Each half of a drone's elevator is a formed ASA shell, 0.8 mm thick and open at the top, that needs a flat lid to close it into a stiff wedge. From the aircraft's centreline the shell runs from 1 to 434 mm, and from 1.3 to 48.9 mm behind the hinge pin; the lid's inner face lies 0.7 mm above the pin's axis, where three aluminium hinge leaves (30 × 15 mm, with 3 mm round knuckles) are bonded to it at 30, 239 and 400 mm, and a 2 mm horn rib at 215 mm. The servo can put 2.4 N m through that rib; the surface works from -10 to 40 °C in full sun, and 40 lids are needed a year.

Heat decides the material. Over 433 mm, ASA grows about 1.6 mm for 40 °C, and an aluminium lid only 0.4 mm, which would bow the wedge or strain its glue. ASA sheet grows with the shell.

The lid is a plain rectangle, 433 × 47.5 mm, so a laser cuts it from flat sheet and no forming tool is needed. Paint follows.

At 0.8 mm thick, its outer face lies 0.7 + 0.8 = 1.5 mm above the pin, level with the top of the 3 mm knuckles. The hinge therefore does not stand proud of the surface.

It has no slots or holes. The leaves and the horn's rib are bonded to the unbroken inner face, and the horn leaves the elevator on the other side, through the shell.

The part in build123d (millimetres):

```python
"""Elevator skin."""

import math
from collections import namedtuple
from functools import cache
from build123d import *

SKIN = 0.8  # wing and tail skins
GLUE = 0.15  # epoxy line
Foil = namedtuple("Foil", "thickness camber tail")  # shares of the chord; half of the trailing edge in mm
Station = namedtuple("Station", "x nose chord")
WING_FOIL = Foil(0.14, 0.02, 0.9)  # four-digit section
ROOT_CHORD = 422
PANEL_SPAN, PANEL_SWEEP, KINK_CHORD = 1146, 46, 265
HINGE_SHARE = 0.78
FIN_FOIL = Foil(0.11, 0, 0.7)
FIN_TAIL = 279
FIN_FOOT, FIN_TOP, FIN_NOSES = 24, 329, (7, 82)  # heights over the boom, and the leading edge at both
RUDDER_Y, RUDDER_ENDS = 225, (26, 306)
STAB_FOIL = Foil(0.12, 0, 0.8)
STAB_CHORD = 200
STAB_HINGE_SHARE = 0.75
Servo = namedtuple("Servo", "length width below above output lug holes across screw arm")
WING_SERVO = Servo(40, 20, 27, 10, 10, 7, 48, 10, 2.9, 28)  # standard case, 48 x 10 holes, 25-tooth spline
TAIL_SERVO = Servo(35.5, 15, 22, 10, 8, 7, 43, 8, 2.2, 24)  # 15 mm midi case
KNUCKLE = 1.5
SURFACE_SKIN = 0.8
ELEVATOR_SLOT = 5
Control = namedtuple("Control", "start end deep gape horn_x lean slant droop up down reach servo hinges")
FLAP = Control(3.5, 489, 1, 3, 236, 17, 18, 35, 0, 40, 80, WING_SERVO, (45, 212, 260, 445))
AILERON = Control(493, 1143.5, -1, 23, 835, 7, 57, 10, 20, 20, 80, WING_SERVO, (545, 811, 859, 1090))
ELEVATOR = Control(1, 434, -1, 28, 215, 7, 46, 0, 25, 25, 58, TAIL_SERVO, (30, 239, 400))
RUDDER = Control(RUDDER_ENDS[0] + 1, RUDDER_ENDS[1] - 1.5, -1, 28, 104, 7, 0, 0, 25, 25, 58, TAIL_SERVO, (55, 128, 277))
CUT = Mode.SUBTRACT


def sin(degrees):
    return math.sin(math.radians(degrees))


def cos(degrees):
    return math.cos(math.radians(degrees))


def tan(degrees):
    return math.tan(math.radians(degrees))


def between(a, b, share):
    return a + (b - a) * share


def panel(us, vs, radius=0, mode=Mode.ADD):
    """Sketch feature: a rectangle between limits."""
    with Locations((sum(us) / 2, sum(vs) / 2)):
        size = abs(us[1] - us[0]), abs(vs[1] - vs[0])
        RectangleRounded(*size, radius, mode=mode) if radius else Rectangle(*size, mode=mode)


def plate(outline, thickness):
    """A flat piece, with its middle plane at z = 0."""
    with BuildPart() as piece:
        extrude(outline, thickness / 2, dir=(0, 0, 1), both=True)
    return piece.part


def spot(place, point=(0, 0, 0)):
    """Where a point of a placed frame lies."""
    return (place * Pos(*point)).position


def heading(place, way):
    return spot(place, way) - spot(place)


def facing(origin, z_dir, x_dir=None):
    return Location(Plane(origin, x_dir=x_dir, z_dir=z_dir))


INSIDE = SKIN + GLUE


def foil_point(root, chord, side, inset, foil):
    """A point of the upper (1) or lower (-1) surface, at root squared of the chord, moved inward by inset."""
    def surface(s):
        u = s * s
        half = 5 * foil.thickness * (0.2969 * s - 0.126 * u - 0.3516 * u ** 2 + 0.2843 * u ** 3 - 0.1036 * u ** 4)
        return Vector(chord * u, chord * (side * half + 4 * foil.camber * u * (1 - u)) + side * foil.tail * u)
    way = (surface(root + 1e-4) - surface(root - 1e-4)).normalized()
    return surface(root) + Vector(way.Y, -way.X) * (side * inset)


def foil_z(station, y, side, inset, foil):
    """The height of a surface at y, moved inward by inset."""
    aim = y - station.nose
    along = aim
    for _ in range(5):
        point = foil_point(math.sqrt(along / station.chord), station.chord, side, inset, foil)
        along += aim - point.X
    return point.Y


def panel_station(x):
    return Station(x, PANEL_SWEEP * x / PANEL_SPAN, between(ROOT_CHORD, KINK_CHORD, x / PANEL_SPAN))


def stab_station(x):
    return Station(x, 0, STAB_CHORD)


def fin_station(x):
    nose = between(*FIN_NOSES, (x - FIN_FOOT) / (FIN_TOP - FIN_FOOT))
    return Station(x, nose, FIN_TAIL - nose)


def panel_hinge_y(x):
    return panel_station(x).nose + HINGE_SHARE * panel_station(x).chord


Lifter = namedtuple("Lifter", "station foil wall")
PANEL = Lifter(panel_station, WING_FOIL, panel_hinge_y)
TAILPLANE = Lifter(stab_station, STAB_FOIL, lambda x: STAB_HINGE_SHARE * STAB_CHORD)
UPRIGHT = Lifter(fin_station, FIN_FOIL, lambda x: RUDDER_Y)
CARRIER = {FLAP: PANEL, AILERON: PANEL, ELEVATOR: TAILPLANE, RUDDER: UPRIGHT}


def height(lifter, x, y, side, inset=INSIDE):
    return foil_z(lifter.station(x), y, side, inset, lifter.foil)


@cache
def hinge_line(control):
    """The hinge's frame: x along the pin from the plane of the root, y aft."""
    lifter = CARRIER[control]
    skin = lambda x: height(lifter, x, lifter.wall(x), -control.deep, 0)
    a, b = (Vector(x, lifter.wall(x) + KNUCKLE, skin(x) + control.deep * KNUCKLE) for x in (control.start, control.end))
    way = (b - a).normalized()
    aft = Vector(0, 0, 1).cross(way).normalized()
    return facing(a - way * (control.start / way.X), way.cross(aft), way)


Wedge = namedtuple("Wedge", "slope angle chords skew")


@cache
def wedge(control):
    """The slope of the flat skin, the angle between both skins, the chords at both ends and the sweep of the hinge."""
    lifter, line = CARRIER[control], hinge_line(control)
    local = lambda x, y, side: spot(line.inverse(), (x, y, height(lifter, x, y, side, 0)))
    tail = lambda x: lifter.station(x).nose + lifter.station(x).chord
    x = (control.start + control.end) / 2
    edge = local(x, tail(x), -control.deep)
    slope = math.degrees(math.atan2(control.deep * edge.Z + KNUCKLE, edge.Y))
    thick = abs(height(lifter, x, lifter.wall(x), 1, 0) - height(lifter, x, lifter.wall(x), -1, 0))
    angle = slope + math.degrees(math.atan2(thick - SURFACE_SKIN - KNUCKLE - control.deep * edge.Z, edge.Y))
    chords = [local(end, tail(end), -control.deep).Y / cos(slope) for end in (control.start, control.end)]
    return Wedge(slope, angle, chords, -heading(line, (1, 0, 0)).Y)


def surface_corners(control, depth, inset=0):
    """The corners of a surface's section parallel to its flat skin, at a depth from the hinge."""
    shape, stretch = wedge(control), 1 / heading(hinge_line(control), (1, 0, 0)).X
    lean, rise = shape.slope + control.gape, depth + KNUCKLE - SURFACE_SKIN
    nose = (KNUCKLE + inset) / cos(lean) + depth * tan(lean)
    back = rise / tan(shape.angle) + inset / sin(shape.angle)
    points = []
    for x, chord, way in zip((control.start, control.end), shape.chords, (1, -1)):
        points += [(x * stretch - y * shape.skew + way * (inset + rise * tan(3)), y, control.deep * depth) for y in (nose, chord - back)[::way]]
    return points


def horn_slot(control):
    """Where the horn's ear passes through the underside."""
    front, rear = horn_root(control)
    behind = ELEVATOR_SLOT if control is ELEVATOR else control.slant / 5.5
    with BuildSketch() as slot:
        panel((control.horn_x - 1.5, control.horn_x + 1.5), (front - 1.5, rear + behind), 1.4)
    return slot.sketch


def horn_root(control):
    front = 6 if control.deep > 0 else spot(Pos(), surface_corners(control, horn_depth(control))[0]).Y + 4
    return front, front + (10 if control is RUDDER else 17)


def horn_depth(control):
    """How thick the surface is at its nose, beside the horn, counted from the hinge."""
    shape = wedge(control)
    chord = between(*shape.chords, (control.horn_x - control.start) / (control.end - control.start))
    return (chord - 2) / (1 / tan(shape.angle) + tan(shape.slope + control.gape)) - 1


def surface_skin(control):
    with BuildSketch() as outline:
        Polygon(*(p[:2] for p in surface_corners(control, SURFACE_SKIN - KNUCKLE)[::-1]), align=None)
        if control.deep > 0:
            add(horn_slot(control), mode=CUT)
    return plate(outline.sketch, SURFACE_SKIN)


@cache
def make_elevator_skin():
    return surface_skin(ELEVATOR)


result = make_elevator_skin()
```
